A machine of 2,232 kg stands on six levelling feet under its two base rails. Each foot screws into this part, which sits under the rail.

- Rail: box tube, 50 wide with a 5 wall and 7.5 corner radii. Its underside is 88 mm over the floor and has a Ø22 hole on the centreline for the foot's spindle.
- Foot: M20 × 2.5 spindle. Its base and hexagon reach 24 over the floor, and a lock nut 18 high is tightened against this part from below.
- For moving the machine, the foot must wind in by at least 20; the castors touch the floor after 14.
- Load: while the feet are being set, two diagonal ones may carry everything, which is 21.9 kN / 2 = 11 kN each.
- Cleanroom floor, wiped with isopropanol.
- Quantity: 60 a year.

A foot can't screw into the rail itself: a 5 wall would hold only two turns of M20. This plate gives it eight. It is 50 × 20 flat bar in 304, sawn 40 long, drilled and tapped M20 right through in a jig, and welded under the rail.

At 11 kN the thread sees about 11,000 / (π × 18.4 × 20 / 2) = 19 MPa in shear. The load presses the plate against the rail, so the weld mainly keeps it in place and stops it turning when the lock nut is tightened.

The thickness also decides how far the foot winds in: 88 − 20 − 18 − 24 = 26. The castors land after 14, which leaves 12 under the feet for rolling.

Across the rail the plate measures 40, so 5 of the rail shows on each side. The weld lies in the groove where the rail's corner begins to round, inside the rail's width.

The model, in FreeCAD:

```python
"""Foot plate."""

import FreeCAD as App
import Part
from FreeCAD import Vector

TUBE = 50
FOOT_PLATE = 20

plate = Part.makeBox(40, TUBE, FOOT_PLATE, Vector(-20, -TUBE / 2, 0))
hole = Part.makeCylinder(20 / 2, FOOT_PLATE)

result = plate.cut(hole)
Part.show(result)
```
